The moving jaw of a gripper slides on two round rails, 25 mm in diameter, and each rail runs through one of these parts. Two steel ribs, 12.7 mm thick and 58 mm apart between their middles, come down from the gripper's frame and end 25.4 mm above the rail's axis, where they are welded on; at the ends of the jaw's 95 mm travel, the parts on the rail come to within 41 mm of the middle. The jaw moves only when the case size changes, but each grip tips the rail with about 250 N m; the hall is dusty, grease is unwelcome, and 600 are needed a year.

What matters is the distance between the two places where the rail bears, because it turns the tipping moment into forces. The block is therefore 80 mm long, 1 mm short of the room at each end.

- A 28 mm bore runs right through and takes two dry plain bushes, 25 × 28 × 25 mm, each 1 mm inside an end. Their middles are 53 mm apart, so each carries 250 / 0.053 = 4.7 kN, or 7.5 MPa. Set end to end they would carry over twice as much.
- One bush is pressed in from each end, so both mouths of the bore have a 0.6 mm lead-in chamfer. With a lead-in at one mouth only, the sharp edge of the other would shave its bush. The chamfers end 0.4 mm short of the bushes, which keep their whole seat.
- The block is sawn from 50.8 mm square S235 bar. Half of that is the 25.4 mm from rail to ribs, so the top needs no machining, and the flat face welds well.
- The wall round the bore is 11.4 mm at its thinnest.
- The ribs' outer faces end 4.6 mm inside the block's ends, which leaves a ledge for the weld.
- The welds' heat pulls the bore out of true, so it is finished to 28 H7 only after the ribs are on, and the bushes go in last.

The model, in build123d:

```python
"""Guide block. The rail's axis is z, and the block runs from z = 0 to 80, so the middle between the ribs is z = 40; the ribs stand on the +y side."""

from typing import NamedTuple
from build123d import *

PITCH = {3: 0.5, 4: 0.7, 5: 0.8, 6: 1, 8: 1.25, 10: 1.5, 12: 1.75, 16: 2, 20: 2.5, 24: 3}
TAP_DRILL = {3: 2.5, 4: 3.3, 5: 4.2, 6: 5, 8: 6.8, 10: 8.5, 12: 10.2, 16: 14, 20: 17.5, 24: 21}
LEAD = 0.6  # lead-in chamfer
RIM_BREAK, RIM_TIP = 1, 2  # the chamfer between a milled face and the cast skin, and the depth of the tool's tip beside it
REAMING = 0.2  # what a small reamer takes, on the diameter
BLOCK_W, BLOCK_L = 50.8, 80
UP = (Align.CENTER, Align.CENTER, Align.MIN)
WAYS = {"+X": (1, 0, 0), "-X": (-1, 0, 0), "+Y": (0, 1, 0), "-Y": (0, -1, 0), "+Z": (0, 0, 1), "-Z": (0, 0, -1)}
CENTRE = ((0, 0),)


def spot(way, level, point=(0, 0)):
    """A place whose z looks along way, at that level; point gives the two other coordinates in the order x, y, z."""
    k = "XYZ".index(way[1])
    origin = (*point[:k], level, *point[k:])
    return Plane(origin, (0, 1, 0) if way[1] == "X" else (1, 0, 0), WAYS[way]).location


def at(way, level, points=CENTRE):
    return [spot(way, level, p) for p in points]


def outline(points, radius=0, plane=Plane.XY):
    """A polygon; radius rounds all its corners, or is a list with one radius a corner."""
    radii = radius if isinstance(radius, (list, tuple)) else [radius] * len(points)
    if sum(a[0] * b[1] - a[1] * b[0] for a, b in zip(points, [*points[1:], points[0]])) < 0:
        points, radii = points[::-1], radii[::-1]
    with BuildSketch(plane) as sketch:
        Polygon(*points, align=None)
        for point, r in zip(points, radii):
            if r:
                fillet(sketch.vertices().sort_by_distance((*point, 0))[0], r)
    return sketch.sketch


def half_section(points, radius=0):
    """(radius, z) points of a round piece."""
    return outline(points, radius, Plane.XZ)


class Seat(NamedTuple):
    """A round face or bore that is milled down to level from the side way. A fit has a finished wall and a lead-in at its mouth, depth over the level."""

    what: str
    way: str
    level: float
    points: list
    d: float
    depth: float
    fit: bool = False


class Flat(NamedTuple):
    """A face that is milled right across; with a corner radius, a closed pocket."""

    what: str
    way: str
    level: float
    point: tuple
    size: tuple
    depth: float
    radius: float = 0


class Slot(NamedTuple):
    """A slot of width d that is milled from the face at level; its length lies at angle."""

    what: str
    way: str
    level: float
    points: list
    d: float
    depth: float
    length: float
    angle: float


class Rim(NamedTuple):
    """The edge of a milled face at level, which is chamfered: round a boss of diameter d, or else straight from the point to end, with the metal on its right."""

    what: str
    way: str
    level: float
    points: list
    d: float = 0
    end: tuple = ()


class Spigot(NamedTuple):
    """A joint face at level, round a pilot of diameter d."""

    what: str
    way: str
    level: float
    points: list
    d: float
    depth: float
    outside: float


class Back(NamedTuple):
    """The back of a flange, which a side cutter faces in to diameter d, from the side way; it goes span degrees to each hand."""

    what: str
    way: str
    level: float
    points: list
    d: float
    depth: float
    cutter: float
    span: float = 180


def beside_rim(rim):
    """The ends of the chamfer's deepest line, seen from the start of a straight rim."""
    run = (places(rim)[0].inverse() * spot(rim.way, rim.level, rim.end)).position
    left = Vector(-run.Y, run.X).normalized() * (RIM_TIP - RIM_BREAK)
    return left, left + run


def cutter(feature):
    """The room that one feature takes out, about its own z."""
    with BuildPart() as room:
        if isinstance(feature, Spigot):
            r, h = feature.d / 2, feature.depth
            revolve(half_section([(r, 0), (feature.outside / 2, 0), (feature.outside / 2, h + 9), (r - LEAD, h + 9), (r - LEAD, h), (r, h - LEAD)]), Axis.Z)
        elif isinstance(feature, Back):
            with BuildSketch():
                if feature.span < 180:
                    SlotArc(CenterArc((0, 0), (feature.d + feature.cutter) / 2, -feature.span, 2 * feature.span), feature.cutter)
                else:
                    Circle(feature.d / 2 + feature.cutter)
                    Circle(feature.d / 2, mode=Mode.SUBTRACT)
            extrude(amount=feature.depth, dir=(0, 0, -1))
        elif isinstance(feature, Flat):
            Box(*feature.size, feature.depth, align=UP)
            if feature.radius:
                fillet(room.edges().filter_by(Axis.Z), feature.radius)
        elif isinstance(feature, Slot):
            with BuildSketch():
                SlotOverall(feature.length, feature.d, rotation=feature.angle)
            extrude(amount=-feature.depth)
        elif isinstance(feature, Rim) and feature.d:
            r = feature.d / 2 + RIM_TIP - RIM_BREAK
            revolve(half_section([(r, -RIM_TIP), (r + 2 * RIM_TIP, RIM_TIP), (r - 2 * RIM_TIP, RIM_TIP)]), Axis.Z)
        elif isinstance(feature, Rim):
            start, end = beside_rim(feature)
            with BuildSketch(Plane.XY.offset(RIM_TIP)):
                SlotCenterPoint((start + end) / 2, end, 4 * RIM_TIP)
            extrude(amount=0.1 - 2 * RIM_TIP, taper=45)
        elif isinstance(feature, Seat):
            r, h = feature.d / 2, feature.depth
            wall = [(r, h - LEAD), (r + LEAD, h), (r + LEAD, h + 1), (0, h + 1)] if feature.fit else [(r, h), (0, h)]
            revolve(half_section([(0, 0), (r, 0), *wall]), Axis.Z)
        elif feature.kind in ("tap", "dowel"):
            drill, more = (TAP_DRILL[feature.d], 3 * PITCH[feature.d]) if feature.kind == "tap" else (round(feature.d - REAMING, 1), 0.6)
            r, core, end = feature.d / 2, drill / 2, feature.depth + more
            revolve(half_section([(0, 0), (r, 0), (r, -feature.depth), (core, -feature.depth), (core, -end), (0, -end - 0.6 * core)]), Axis.Z)
        elif feature.kind == "open":
            r, h = feature.d / 2, feature.depth
            revolve(half_section([(0, 1), (r + RIM_BREAK + 1, 1), (r, -RIM_BREAK), (r, RIM_BREAK - h), (r + RIM_BREAK + 1, -h - 1), (0, -h - 1)]), Axis.Z)
        else:
            Cylinder(feature.d / 2, feature.depth, align=(Align.CENTER, Align.CENTER, Align.MAX))
    return room.part


def places(feature):
    return at(feature.way, feature.level, [feature.point] if isinstance(feature, Flat) else feature.points)


def machine(features, frame=Location()):
    """Takes the features out of the part that is being built, in their order; slanted ones are given in a frame of their own."""
    for feature in features:
        room = cutter(feature)
        with Locations(*(frame * place for place in places(feature))):
            add(room, mode=Mode.SUBTRACT)


def rectangle(width, height, radius=0, centre=(0, 0), windows=(), holes=()):
    """windows are (width, height, radius, places), holes are (diameter, places)."""
    with BuildSketch() as face:
        with Locations(centre):
            RectangleRounded(width, height, radius) if radius else Rectangle(width, height)
        for w, h, r, points in windows:
            with Locations(*points):
                RectangleRounded(w, h, r, mode=Mode.SUBTRACT)
        for d, points in holes:
            with Locations(*points):
                Circle(d / 2, mode=Mode.SUBTRACT)
    return face.sketch


BUSH = {16: (16, 18, 15), 25: (25, 28, 25), 50: (50, 55, 25)}
BLOCK_SEATS = [
    Seat("seat of the bushes", "+Z", -1, CENTRE, BUSH[25][1], BLOCK_L + 1, True),
    Seat("lead-in at the other mouth", "-Z", 1, CENTRE, BUSH[25][1], 1, True),  # a bush is pressed in from each end
]
face = rectangle(BLOCK_W, BLOCK_W)
thickness = BLOCK_L
features = BLOCK_SEATS

with BuildPart() as piece:
    extrude(face, amount=thickness)
    machine(features)

result = piece.part
```
